Two swivel castors steady the front of a driverless truck, one on each side of its drive wheel. Each needs a post between the truck's deck and the castor's foot plate.

Take the swivel axis and the deck's underside as datum. The foot plate is 136 square and 12 thick, with its top face 140 below the deck. Four M10 screws on a 108 square come up through it and end flush. Post and plate are welded together, and the post is welded to the deck. The floor is 360 below the deck.

The castor is rated at 400 kg and its wheel trails the axis by 35. Assume a third of that load sideways at the floor. The nearest other part is about 100 from the axis. The two come to 80 a year, used indoors.

Side load decides this part, since the swivelling wheel can push in any direction. A square tube is equally stiff both ways and takes torsion, so I use 70 x 70 x 5 box section in S355.

At the deck the bending is 1.3 kN x 360 plus 3.9 kN x 35, about 0.6 kNm. Over 24,800 mm³ that is 24 MPa, with 3 MPa more from the direct load. The seam has ample reserve for knocks at floor joints.

The foot's threaded holes begin 49 from the axis and the tube's side is at 35. That leaves 14 for the fillet weld, clear of the threads.

The post is sawn square to 140 and has no machining of its own. It is painted with the frame.

CAD program (build123d, mm):

```python
"""Castor post, about the swivel axis. z runs up from the foot plate's top face, so the deck's underside is at z = 140."""

from build123d import *

CUT = Mode.SUBTRACT
DECK_Z = 380
DECK_T = 20
DECK_UNDER = DECK_Z - DECK_T
CASTOR_H = 208
CASTOR_POST = 70
CASTOR_FOOT_T = 12


def pad(sketch, amount, on=Plane.XY, mode=Mode.ADD):
    plane = on if isinstance(on, Plane) else Plane(on)
    extrude(plane * sketch, amount, dir=plane.z_dir, mode=mode)


def box_section(w, h, wall, radius):
    with BuildSketch() as sketch:
        RectangleRounded(w, h, radius)
        RectangleRounded(w - 2 * wall, h - 2 * wall, radius - wall, mode=CUT)
    return sketch.sketch


with BuildPart() as post:
    pad(box_section(CASTOR_POST, CASTOR_POST, 5, 8), DECK_UNDER - CASTOR_H - CASTOR_FOOT_T)

result = post.part
```
